Under the floor of a camp cooker, a vertical shaft holds the griddle down. The user reaches beneath, pushes the shaft up 4 mm against a spring of roughly 30 N, and gives it a quarter turn. This part is what the fingers hold.

Datum: the shaft's lower end, z up.
- The shaft ends in a hexagon, 7 mm across flats and 6.5 mm high, with an M3 thread 7.5 mm deep in its end.
- The floor's underside is at z 10. At full push this part may just touch it.
- The table is at z -8, and nothing may reach it.
- It must come off with a common screwdriver, so that the shaft can be lifted out for cleaning.
- Damp, grease and some warmth. 50,000 a year.

With the shaft at rest there are 18 mm between floor and table. The top has to stop at z 6, so that 4 mm remain for the push; the floor then limits the stroke. The bottom is at z -4.5, 3.5 mm clear of the table. No finger fits into that gap, so the cooker has to be tipped up before the knob can be pushed from beneath.

Fingers that cannot see it need a clear shape, so a wing 34 mm long and 3.2 mm thick runs across a 14 mm hub over the full height of 10.5 mm. The wing also shows by touch which way the shaft is turned, but only if the knob goes back on as it came off: the hexagon also takes it 60° to either side.

A hexagon socket 6 mm deep takes the torque, with at least 2.6 mm of wall at its corners. An M3 screw from below only holds the knob on: its head sinks into a 2.5 mm deep recess and bears on a 2 mm web. Moulded in PA6-GF30, all faces draw along the axis, and the part does not rust.

The model, in CadQuery:

```python
"""Lock knob."""

import math

import cadquery as cq

BASE_Z = 18
LOCK_LIFT = 4
LOCK_END_Z = 8
LOCK_FLATS = 7
LOCK_WEB = 2
LOCK_SOCKET = BASE_Z - LOCK_LIFT - LOCK_END_Z

# Winged knob under the floor; it unscrews, so that the shaft can be lifted out
top = cq.Workplane("XY", origin=(0, 0, LOCK_SOCKET))
wings = top.slot2D(34, 3.2, 90).extrude(-LOCK_SOCKET - LOCK_WEB - 2.5, taper=1.5)
socket = top.polygon(6, (LOCK_FLATS + 2 * 0.15) / math.cos(math.pi / 6)).extrude(
    -LOCK_SOCKET, taper=0.6
)
knob = (
    top.circle(7)
    .extrude(-LOCK_SOCKET - LOCK_WEB - 2.5, taper=1.5)
    .union(wings)
    .cut(socket)
    .faces("<Z")
    .workplane()
    .cboreHole(2 * 1.7, 2 * 3.2, 2.5)
)

result = knob
```
